A gloved finger sets the assistance level of an exoskeleton by pressing a large button over a tiny switch, and it must work wherever on its face it is pressed. Heights count from the cover's outer face, on the button's axis: a guide boss has a 20.6 mm bore and its top at +3.2 mm; a 24.4 mm recess from below ends in a ledge at +1.0; the switch's plunger tops out at −3.4, and the board under it at −4.9; a return ring of soft foam, 28 × 40 × 6 mm, lies on the cover; a rubber tip 5 mm across and 6 long goes between button and switch. About 5 N should trip it, the clear space round the axis is 70 mm across, and 400 are needed a year.

The face has to be big and the guide loose, so that a push at the rim rocks the button instead of jamming it. I turn it from 6061: every feature is round and on one axis.

The head is 40 mm across, to cover the foam, and 2.4 mm thick. The 20 mm stem has 0.6 mm of play in its bore. A groove 1.3 mm wide and 19 mm in diameter takes a 1.2 mm circlip without lugs, 23.2 mm outside, which rests under the ledge and keeps the button captive. The lugs of a DIN 471 ring would foul the 24.4 mm recess.

At rest the head's underside is at +5.6 mm, so the 6 mm foam is always slightly squeezed and does not rattle. It can sink 2.4 mm before it lands on the boss, which then takes a hard blow.

The stem is bored to 16 mm, and a 5.1 mm seat in its floor centres the rubber tip. The tip ends 0.35 mm above the plunger and bends once the switch has tripped.

The part in CadQuery (millimetres):

```python
"""Silver disc. The cover's outer face is at z = 32.5, and z points outward."""

import cadquery as cq

BUTTON_TRAVEL = 2.4
DISC_SEAT = (23, 35.7)
DISC_LEDGE = (24.4, 33.5)
DISC_CLIP = (19, 23.2, 1.2)
DISC_TIP = (5, 6)
DISC_TIP_Z = 29.45
DISC_D, DISC_STEM, DISC_EDGE = 40, 20, 0.6
DISC = ([(DISC_STEM, 30.6, 32.2), (DISC_CLIP[0], 32.2, DISC_LEDGE[1]), (DISC_STEM, DISC_LEDGE[1], DISC_SEAT[1] + BUTTON_TRAVEL), (DISC_D, DISC_SEAT[1] + BUTTON_TRAVEL, 40.5)],
        [(16, 30.6, 34.5), (DISC_TIP[0] + 0.1, 34.5, DISC_TIP_Z + DISC_TIP[1])])


def turned(d, z0, z1):
    return cq.Workplane("XY", origin=(0, 0, z0)).circle(d / 2).extrude(z1 - z0)


stem, groove, neck, head = DISC[0]

result = (
    turned(*head)
    .edges("%CIRCLE")
    .chamfer(DISC_EDGE)
    .union(turned(*neck))
    .union(turned(*groove))  # groove to DIN 471, for a 20 mm shaft
    .union(turned(*stem))
)
for step in DISC[1]:
    result = result.cut(turned(*step))
```
